In a wind-up toy, two pawls let a ratchet click past during winding and then carry its torque into the wheel around it. We need 40 a year, all alike.

Take the ratchet's axis as datum. It has 12 teeth, from 5.9 to 7.5 mm radius, each with one radial face. Each pawl swings on a 4.6 mm peg at 11.6 radius, and the two pegs are opposite each other. At its root each peg has a cone, 0.4 high and 0.4 wider all round. Seen from the cover, the tooth to be held stands 48° anticlockwise from the peg, and its radial face pushes back toward the peg.

The pawls lie in a round pocket of 16.5 radius, with 3.2 mm between its floor and the cover above. One elastic band, 2.4 wide and 0.8 thick, goes round the backs of both and must press them inward.

The spring gives 160 N mm. Assume that a single pawl may have to take it all.

The tooth pushes the pawl endwise toward its peg, so the pawl works as a short strut and can be rigid; the band does the springing. It is printed flat in solid PLA, 2.8 thick, which leaves 0.4 in the pocket.

The nose has a radial face like the tooth's, starting at 6.1 radius to clear the root. The two meet over 1.4 × 2.8 = 3.9 mm². If one pawl takes all 160 N mm at 6.8 radius, that is 23.5 N, or 6 MPa. The face stands 1.5° short of the tooth, so the pawl has room to drop in.

Round the peg is a 7.4 hub with a 4.9 bore, chamfered by 0.4 at the bottom to clear the peg's cone. Its back reaches 15.3 from the axis, and with the band over it 0.4 is left to the pocket's wall. Past the nose the back runs on as a horn to 88° from the peg. There the band has a long lever to press the nose home.

The part in CadQuery (millimetres):

```python
"""Pawl. The origin is on the peg's axis, and the ratchet's axis lies at X = -11.6. Z = 0 is the side toward the pocket's floor."""

import math
import cadquery as cq

SLIP = 0.2  # pushed on by hand
RUN = 0.3  # turns freely
END = 0.2  # end play of the motor's wheels, at each end
LEAD = 0.4  # lead-in chamfer
GREAT_W = 4.4  # width of the wheel around the ratchet, over its rim
WEB_T = 1.4
PAWL_T = GREAT_W - WEB_T - END
RATCHET_ROOT_R = 5.9
PAWL_PIVOT_R = 11.6
PAWL_PEG_D = 4.6
PAWL_REACH = 48  # degrees from the pivot to the tooth it holds, round the ratchet's axis
PAWL_DROP = 1.5  # degrees between the pawl and that tooth, so that it drops in
PAWL_BACK = [(PAWL_PIVOT_R, 0, 3.7), (10.3, PAWL_REACH, 1.5), (11, 88, 1.4)]  # hub, elbow, horn: radius, bearing, size
PAWL_ARM = 2.6  # half its width at the hub


def polar(radius, angle, origin=(0, 0)):
    return (origin[0] + radius * math.cos(math.radians(angle)), origin[1] + radius * math.sin(math.radians(angle)))


def bearing(origin, point):
    return math.degrees(math.atan2(point[1] - origin[1], point[0] - origin[0]))


def wrap(plane, discs):
    """What a taut string encloses round discs (x, y, radius), given anticlockwise."""
    pairs = list(zip(discs, discs[1:] + discs[:1]))
    normals = [bearing(a, b) - math.degrees(math.acos((a[2] - b[2]) / math.dist(a[:2], b[:2]))) for a, b in pairs]
    string = plane.moveTo(*polar(discs[0][2], normals[0], discs[0]))
    for (a, b), normal, after in zip(pairs, normals, normals[1:] + normals[:1]):
        turn = (after - normal) % 360
        string = string.lineTo(*polar(b[2], normal, b))
        string = string.threePointArc(polar(b[2], normal + turn / 2, b), polar(b[2], normal + turn, b))
    return string.close()


hub, elbow, horn = [(*polar(r, a), size) for r, a, size in PAWL_BACK]
face = PAWL_REACH - PAWL_DROP
ratchet = cq.Workplane("XY", origin=(-PAWL_PIVOT_R, 0, 0))

arm = wrap(ratchet, [(*hub[:2], PAWL_ARM), elbow]).extrude(PAWL_T)
tail = wrap(ratchet, [elbow, horn]).extrude(PAWL_T)
tooth = (
    ratchet.polyline([polar(RATCHET_ROOT_R + SLIP, face), polar(9.6, 20), elbow[:2], polar(9.4, face)])
    .close()
    .extrude(PAWL_T)
)

pawl = (
    cq.Workplane("XY")
    .circle(hub[2])
    .extrude(PAWL_T)
    .union(arm)
    .union(tail)
    .union(tooth)
    .faces(">Z")
    .workplane(origin=(0, 0, 0))
    .hole(PAWL_PEG_D + RUN)
    .faces("<Z")
    .edges(cq.selectors.NearestToPointSelector((0, 0, 0)))
    .chamfer(LEAD)
)

result = pawl
```
